Under a delivery drone, a flat tray carries two battery packs on top and the cargo release below. From its centre, four M3 bolts at (±145, ±74.2) mm hold it up, and the legs beside them leave 324 mm between them. The packs, each 190 x 75 x 60 mm and 1.5 kg, lie side by side with their length along the same direction as the 324 mm; each gets a strap, 20 mm wide and 1.5 mm thick, round its length. The release bolts on from below with M3 threads at (-15, -3), (-15, 16), (42, 0) and (76, 0), and hangs 5 kg at the centre. Hard climbs reach 3.1 g. Nothing may chafe the packs. It should be light, we cannot cut carbon, and the yearly number is 300.

Stiffness sets the thickness. Over the 290 mm between supports, 49 N of cargo and 30 N of packs bend a sheet 156 mm wide and 2.5 mm thick by about 2.4 mm. At 1.5 mm it would sag 11 mm. The weakest section runs through the inner strap slots, where 108 mm of width is left: 40 MPa at rest and about 125 MPa at 3.1 g, well within 7075. The tray weighs about 340 g.

It measures 320 x 156 mm, which just passes between the legs and holds two 75 mm packs side by side. All of it is flat, so it is laser cut. Left sharp, the cut edges would chafe the straps that bend round them and the packs that lie on the inner slots, so the outline, the slots and the bolt holes have a 0.3 mm break on both faces.

The strap slots are 24 x 3.5 mm, on each pack's centre line 40 mm from the middle. The outermost pair begins 96 mm out, just beyond the pack's end at 95 mm, so the strap comes up close to it. Two more pairs lie further in. The release's four screws are countersunk from above, so no head stands up under a pack.

The model, in CadQuery:

```python
"""Tray."""

import math
import cadquery as cq

CLEAR_M3 = 3.2
ROOT_R = 136.5
FOOT_X = 15.5
FOOT_Y = 16
LEG_Y = (ROOT_R - FOOT_X - FOOT_Y) / math.sqrt(2)
TRAY = (320, 156, 5)
TRAY_T = 2.5
EDGE_BREAK = 0.3  # on both faces, since straps and packs meet the cut edges
TRAY_BOLT_X = 145
SINK_D = 6.8
SINK_HOLE = 3.4
STRAP_Y = 40
SLOT = (24, 3.5)
SLOT_X = (19, 91, 98)
RELEASE_SCREWS = [(-15, -3), (-15, 16), (42, 0), (76, 0)]

TRAY_BOLTS = [(sx * TRAY_BOLT_X, sy * LEG_Y) for sx in (-1, 1) for sy in (-1, 1)]

length, width, corner_r = TRAY

tray = (
    cq.Workplane("XY")
    .box(length, width, TRAY_T, centered=(True, True, False))
    .edges("|Z")
    .fillet(corner_r)
    .faces(">Z")
    .workplane(origin=(0, 0, 0))
    .pushPoints([(s * x, y) for x in SLOT_X for s in (-1, 1) for y in (-STRAP_Y, STRAP_Y)])
    .slot2D(*SLOT, angle=90)
    .cutThruAll()
    .pushPoints(TRAY_BOLTS)
    .hole(CLEAR_M3)
    .faces("|Z")
    .edges()
    .chamfer(EDGE_BREAK)
    .faces(">Z")
    .workplane(origin=(0, 0, 0))
    .pushPoints(RELEASE_SCREWS)  # countersunk, so that no head chafes a pack
    .cskHole(SINK_HOLE, SINK_D, 90)
)

result = tray
```
